Background: a 24 V brake coil of 8.6 W works inside a steel pot next to a motor winding. It is wound first and then potted in place. The part wanted here carries the wire and insulates it from the pot.

Requirements:
- Pot: inner pole 26 mm across, outer wall 40.4 mm inside, 18 mm deep from pole face to floor. A slot 6.5 mm wide goes through the outer wall over the full depth, and both ends of the wire leave by it.
- The armature closes on the pole face, so nothing may stand above it.
- Winding: 1,450 turns of 0.224 mm enamelled copper wire, laid in layers.
- It must slide over the pole without force after winding.
- The material must be flame-retardant and stand a hot motor.
- Yearly number: 100,000.

The wire needs nearly all the room in the pot, so the walls are as thin as will fill reliably: about 1 mm in the barrel and 0.9 to 1.1 in the cheeks. I mould it in flame-retardant PBT with 30% glass.

The bobbin is 17.6 long, 0.4 short of the pot's depth, so it stays below the pole face. It is 40.0 across, with a bore of 26.2 at its middle, which leaves 0.1 round the pole. Two core pins meet there, and the bore opens by half a degree toward each end so that they draw. Two slides form the winding space, and the cheeks thin outward to release them.

Barrel and cheeks meet in a 0.5 mm radius inside the winding space. The bore's mouths are rounded by 1.4, which keeps the wall even round that corner. The copper fills about 62% of the space, so the wire must be laid tidily.

The part in build123d (millimetres):

```python
"""Brake bobbin."""

import math
from build123d import *

POT_ID = 26
POT_OD = 40.4
BOBBIN_L, BOBBIN_T, BOBBIN_PLAY = 17.6, 0.9, 0.2
BOBBIN_R = 0.5  # where the cheeks meet the barrel; the bore's mouths have one wall more
DRAFT = 1


def tan(angle):
    return math.tan(math.radians(angle))


def turned(outline):
    """The solid of revolution about z of an outline of (diameter, z)."""
    with BuildPart() as solid:
        with BuildSketch(Plane.XZ):
            Polygon(*[(d / 2, z) for d, z in outline], align=None)
        revolve(axis=Axis.Z)
    return solid.part


BOBBIN_BORE, BOBBIN_D = POT_ID + BOBBIN_PLAY, POT_OD - 2 * BOBBIN_PLAY
BARREL_D, CHEEK_ROOT = BOBBIN_BORE + 2 * (BOBBIN_T + 0.1), BOBBIN_T + 0.2


def bobbin_room(outside):
    """The winding space between the cheeks, which opens outward."""
    cheek = CHEEK_ROOT - (CHEEK_ROOT - BOBBIN_T) * (outside - BARREL_D) / (BOBBIN_D - BARREL_D)
    with BuildPart() as room:
        add(turned([(BARREL_D, CHEEK_ROOT), (outside, cheek), (outside, BOBBIN_L - cheek), (BARREL_D, BOBBIN_L - CHEEK_ROOT)]))
        fillet(room.edges().filter_by(GeomType.CIRCLE).sort_by(SortBy.RADIUS)[:2], BOBBIN_R)
    return room.part


mouth = BOBBIN_BORE + BOBBIN_L * tan(DRAFT / 2)
with BuildPart() as bobbin:
    add(turned([(mouth, 0), (BOBBIN_D, 0), (BOBBIN_D, BOBBIN_L), (mouth, BOBBIN_L), (BOBBIN_BORE, BOBBIN_L / 2)]))
    fillet(bobbin.edges().filter_by(GeomType.CIRCLE).group_by(SortBy.RADIUS)[1], BOBBIN_R + BOBBIN_T)
    add(bobbin_room(BOBBIN_D + 2), mode=Mode.SUBTRACT)

result = bobbin.part
```
